This is the fixed iron of a 4 kW, three-phase, two-pole motor for 50 Hz. Positions are from its pump-end face.

**Outside:** an aluminium frame goes over it, with a Ø148 H7 bore from 16 to 120 and a shoulder, Ø146 inside, that stops it at 0. The frame has to hold it against 30 N·m, also when warm.

**Inside:** the rotor is Ø79.1 and lies from 0 to 120. Its bars are skewed. The air gap is 0.45 mm a side.

**Winding:** 24 coil sides, evenly spaced, each of 68 wires of Ø1 mm. The wires are drawn in from the bore. Film 0.3 mm thick lines their room, and a film wedge 0.35 mm thick closes it toward the rotor. Copper should take less than half of that room.

We need 6,000 a year.

Eddy currents would heat solid iron, so the core is a stack of 0.5 mm electrical steel sheets. That makes 240 × 6,000 = 1.44 million a year, which calls for a stamping die. One outline serves them all, as the skew is in the rotor.

The 24 slots widen from 6 mm at radius 41 to 10.4 mm at 58. This leaves teeth of an even 4.8 mm. A slot has 132 mm² for 68 × 0.785 = 53 mm² of copper, or 40%. Its 2.6 mm mouth lets the wires in, and the 1 mm thick tooth tips hold the wedge.

With two poles, the back carries half of what twelve teeth collect: 12 × 4.8 × 2/π / 2 = 18 mm of tooth. At 16 mm, its flux is 14% denser.

The outside is Ø148.2, for a shrink fit in the frame. Six weld seams hold the stack, sunk in grooves so that they clear the frame's bore.

CAD program (build123d, mm):

```python
"""Stator core. A welded stack of laminations, drawn as one block. The shaft's axis is X, and the core's pump-end face lies at x = 165"""

from build123d import *

CORE_X = 165
CORE_L = 120
STATOR_D = 148
STATOR_BORE = 80
STATOR_FIT = 0.2  # shrunk in, and still tight when the aluminium frame is at 100 C
STATOR_SLOTS, SLOT_TOP_R, SLOT_FLOOR_R, SLOT_TOP_W, SLOT_FLOOR_W, SLOT_MOUTH, SLOT_CORNER = 24, 41, 58, 6, 10.4, 2.6, 3.5
STATOR_WELDS, WELD_GROOVE_R = 6, 1.5


def across(x):
    """The plane square to the shaft at a station; its own x and y are the pump's y and z."""
    return Plane.YZ.offset(x)


def outline(points, plane=Plane.XY):
    """A closed sketch through (u, v) corners; a third number rounds that corner."""
    with BuildSketch(plane) as sketch:
        Polygon(*[p[:2] for p in points], align=None)
        for u, v, radius in (p for p in points if len(p) == 3):
            fillet(sketch.vertices().sort_by_distance((u, v, 0))[0], radius)
    return sketch.sketch


def slot_flank(r, inset):
    """Half a stator slot's width at a radius, less an inset."""
    return (SLOT_TOP_W + (SLOT_FLOOR_W - SLOT_TOP_W) * (r - SLOT_TOP_R) / (SLOT_FLOOR_R - SLOT_TOP_R)) / 2 - inset


def stator_slot(inset=0, top=SLOT_TOP_R):
    """One slot along +x of a sketch, less an inset at its flanks and floor"""
    floor = SLOT_FLOOR_R - inset
    a, b = slot_flank(top, inset), slot_flank(floor, inset)
    return outline([(top, -a), (floor, -b, SLOT_CORNER - inset), (floor, b, SLOT_CORNER - inset), (top, a)])


with BuildPart() as core:
    with BuildSketch(across(CORE_X)):
        Circle((STATOR_D + STATOR_FIT) / 2)
        Circle(STATOR_BORE / 2, mode=Mode.SUBTRACT)
        with PolarLocations(0, STATOR_SLOTS):
            add(stator_slot(), mode=Mode.SUBTRACT)
        with PolarLocations(STATOR_BORE / 2, STATOR_SLOTS):
            Rectangle(4, SLOT_MOUTH, mode=Mode.SUBTRACT)
        with PolarLocations(STATOR_D / 2, STATOR_WELDS, 180 / STATOR_SLOTS):  # the stack's seams lie sunk, behind teeth
            Circle(WELD_GROOVE_R, mode=Mode.SUBTRACT)
    extrude(amount=CORE_L)

result = core.part
```
